- Seals the air path between a robot vacuum's lift-out dust box and its fixed fan duct, at up to 3,000 Pa of suction.
- Datum: the centre of the duct's window, in the plane of the duct's face.
- Both parts have a window 72 mm wide and 18 mm high there, with 3 mm corners.
- With the box in place the two faces are parallel and 2.1 mm apart. They lean 3° from upright, so the gap opens as the box is lifted straight up.
- The duct's face ends 43.5 mm to each side at the top and 44 mm at the bottom, 15 mm up and 13.7 mm down; the robot's floor is 15 mm down.
- The owner takes the box out after most runs, and it drops back in by its own weight; the seal must stay on the duct. Fine dust, some damp.
- 60,000 a year.

The box only drops in under its own weight, so the seal must close with very little force. That points to soft foam. A flat frame can be die-cut from self-adhesive sheet with a simple rule die, and the adhesive holds it on the duct.

Sheet 3 mm thick is squeezed to 2.1 mm, or by 30%. Because the faces lean 3°, the box touches the foam only over its last 0.9 / sin 3° = 17 mm of travel, which limits the rubbing.

The opening is 73.6 x 20.1 mm, a little larger than the windows, so no foam hangs in the air stream if it is stuck on slightly askew. The band is 4.2 mm wide all round. That makes the outside 82 x 28.5 mm. It stays on the duct's face except at the bottom, where it overhangs by 0.3 mm, clear of the floor.

CAD program (FreeCAD, mm):

```python
"""Duct gasket. The origin lies in the plane of the duct's face, 15.1 mm below the centre of its window; y points up the face and z toward the dust box."""

import FreeCAD as App
import Part
from FreeCAD import Vector

WALL = 2
BELLY = 10
FLOOR = BELLY + WALL
GASKET = 3
OUTLET = (36, 18, 36)


def rect(x0, x1, y0, y1, r):
    block = Part.makeBox(x1 - x0, y1 - y0, GASKET, Vector(x0, y0, 0))
    return block.makeFillet(r, [e for e in block.Edges if e.BoundBox.ZLength > GASKET / 2])


def grown(box, by):
    return box[0] - by, box[1] + by, box[2] - by, box[3] + by


def gasket(sizes):
    half, low, high = sizes
    hole = (-half, half, low - FLOOR + 0.1, high - FLOOR + 0.6)
    return rect(*grown(hole, 5), 6).cut(rect(*grown(hole, 0.8), 3))


result = gasket(OUTLET)
Part.show(result)
```
